In each slot of a motor's stator, something must keep the enamelled wire off the iron.

- Core 37 mm long, twelve slots, teeth 5 mm wide with parallel sides.
- Slot floor 26.7 mm from the axis and 9.1 wide; flanks 6.2 long; corners R0.6. The tooth tips reach in from both sides and leave a mouth 2 mm wide.
- A winding needle, 1.2 mm across, works through the mouth.
- At each end an insulating cap, 2.5 mm thick at its foot, has an opening of the slot's outline plus 0.05 mm all round. The part should locate it.
- 310 V in service, 1.5 kV in test; at least 2 mm of creepage from wire to iron at the ends.
- Up to 130 °C; resin fills the slot afterwards.
- Every 0.1 mm of thickness costs copper.
- 240,000 a year.

Thin film insulates with the least loss of copper. I use 0.2 mm polyester of class F grade, die-cut as a strip and folded hot over a form, which is cheap at 240,000 a year.

The section follows the slot: floor, two flanks and two lips, with outer corners of 0.6 mm to match the iron. Each lip is 2.1 mm long. It covers the underside of the tooth tip and reaches about 0.1 mm past its edge, where the wire would otherwise scrape. About 1.75 mm of mouth stays open for the 1.2 mm needle.

The liner is 41.6 mm long, so 2.3 mm stands out of each end of the core. That gives the creepage, and the standing cuffs enter the openings of the end caps and locate them. They stop 0.2 mm below the top of the caps' feet. No glue is needed, since the resin fixes the liner later.

The part in CadQuery (millimetres):

```python
"""Slot liner."""

import math
import cadquery as cq

LAM = 0.5
TOOTHED = 74
CORE_L = TOOTHED * LAM
SLOTS, BORE_D, SLOT_FLOOR, SLOT_MOUTH, SLOT_R = 12, 40, 26.7, 2, 0.6
TOOTH_W, TIP_ROOT, TIP_END = 5, 20.8, 20.1
HALF_SLOT = 180 / SLOTS
LINER_T, LINER_LIP, LINER_OUT = 0.2, 2.1, 2.3  # the cuffs give 2.5 of creepage from wire to iron


def slot_side():
    """One flank of the slot that lies along X: from the bore past the tooth's tip and root to the slot's floor."""
    c, s = math.cos(math.radians(HALF_SLOT)), math.sin(math.radians(HALF_SLOT))
    floor = (SLOT_FLOOR - TOOTH_W / 2 * s) / c
    flank = [(u * c + TOOTH_W / 2 * s, u * s - TOOTH_W / 2 * c) for u in (TIP_ROOT, floor)]
    return [(BORE_D / 2 - 1, SLOT_MOUTH / 2), ((TIP_END - SLOT_MOUTH / 2 * s) / c, SLOT_MOUTH / 2), *flank]


def liner_line():
    """The liner's outer face: lip, flank, floor, flank, lip."""
    _, tip, root, floor = [cq.Vector(*p) for p in slot_side()]
    side = [p.toTuple()[:2] for p in (root + (tip - root).normalized() * LINER_LIP, root, floor)]
    return [(x, -y) for x, y in side] + side[::-1]


def liner_bore():
    """The space inside the liner, with the gap between the square-ended lips."""
    line = [cq.Vector(*p) for p in liner_line()]
    runs = [(b - a).normalized() for a, b in zip(line, line[1:])]
    start, end = [
        p + cq.Vector(0, 0, 1).cross(d) * LINER_T for p, d in ((line[0], runs[0]), (line[-1], runs[-1]))
    ]
    corners = [p + (b - a) * (LINER_T / a.cross(b).z) for p, a, b in zip(line[1:-1], runs, runs[1:])]
    return [p.toTuple()[:2] for p in (line[0], start, *corners, end, line[-1])]


def rounded_prism(points, radius):
    """A prism over the points, rounded at the slot's corners but not at the lips."""
    return (
        cq.Workplane("XY")
        .polyline(points)
        .close()
        .extrude(CORE_L / 2 + LINER_OUT, both=True)
        .edges("|Z")
        .filter(lambda e: abs(e.Center().y) > SLOT_MOUTH / 2)
        .fillet(radius)
    )


result = rounded_prism(liner_line(), SLOT_R).cut(rounded_prism(liner_bore(), SLOT_R - LINER_T))
```
